The arm that pushes a drone along its launcher is a 20 mm square tube with 3 mm walls, and its root needs strengthening on both sides. Measured from the pivot, the tube ends 9 mm below. A 10 mm bush, 8 mm long, is pressed in from each side for the pivot screw, through a hole with a 0.5 mm lead-in at the tube's right face, and an M4 bolt crosses the tube 62 mm above. A flat stop, 24 mm wide, bears on the tube's rear face from 22 to 38 mm above the pivot. The root swings in a fork 24.4 mm wide. In the first surge of a launch the pivot carries 8.5 kN, half on each side. Two go on each arm, so 200 a year.

The fork leaves 2.2 mm on each side of the tube. A 2 mm plate fills that and, with up to 0.05 mm of glue under it, keeps 0.15 mm of running clearance, so the plate also guides the arm sideways.

It is laser-cut from 7075-T6. The pivot hole is reamed to 9.97 mm for a press fit on the bush. Its 0.5 mm lead-in leaves 1.5 mm to bear, and the tube's right wall, with its own, 2.5 mm. Glued together, they back 4 mm of the bush: 4,250 N / (10 × 4) = 106 MPa, where that wall alone would bear 170.

The plate is 20 mm wide, flush with the tube's faces, so the stop bears on it as well. It runs from 9 mm below the pivot to 75 mm above, well past the stop, where the arm bends hardest. The bush locates one end and the M4 bolt, in a 4.5 mm hole, holds the other. But the bolt has play there, so the plate could turn about the bush: only the bolt's friction would make it carry, some 3,000 N × 0.15 = 450 N, and its share of the pivot's load is 4,250 N × 1.5 / 4 = 1,600 N. So the plate is glued to the tube with epoxy, on roughened and degreased faces, and clamped to a film of 0.05 mm at most until it sets. The tube's corners are rounded to 3 mm, so the glue holds on the 14 mm of flat between them. Over that flat the share is 1,600 N / 1,065 mm² = 1.5 MPa. It acts 35.5 mm below the middle of the glued face, so it also turns the plate, which adds 1,600 N × 35.5 mm × 44.5 mm / 586,000 mm⁴ = 4.3 MPa at the lower end. Epoxy holds over 10 MPa there, against 5.8. Corners are rounded to 4 mm.

The model, in CadQuery:

```python
"""Arm doubler."""

import cadquery as cq

LEAD = 0.5  # lead-in at the mouth of a thread, seat or slot
CLEAR = {3: 3.4, 4: 4.5, 5: 5.5, 6: 6.6, 8: 8.2}  # ISO 273, but closer for M8

ARM_W = 20
ARM_TAIL = 9
TIP_T = 2  # glued to the tube with epoxy, in a film of 0.05 at most
DOUBLER_L = 75
DOUBLER_BOLT = 62
PIVOT_BUSH = (10, 8.05, 8)
PRESS = 0.03

bore = PIVOT_BUSH[0] - PRESS

result = (
    cq.Workplane("XY")
    .center(0, (DOUBLER_L - ARM_TAIL) / 2)
    .rect(ARM_W, DOUBLER_L + ARM_TAIL)
    .extrude(TIP_T)
    .edges("|Z")
    .fillet(4)
    .faces(">Z")
    .workplane(origin=(0, 0, TIP_T))
    .cskHole(bore, round(bore + 2 * LEAD, 1), 90)
    .faces(">Z")
    .workplane(origin=(0, DOUBLER_BOLT, TIP_T))
    .hole(CLEAR[4])
)
```
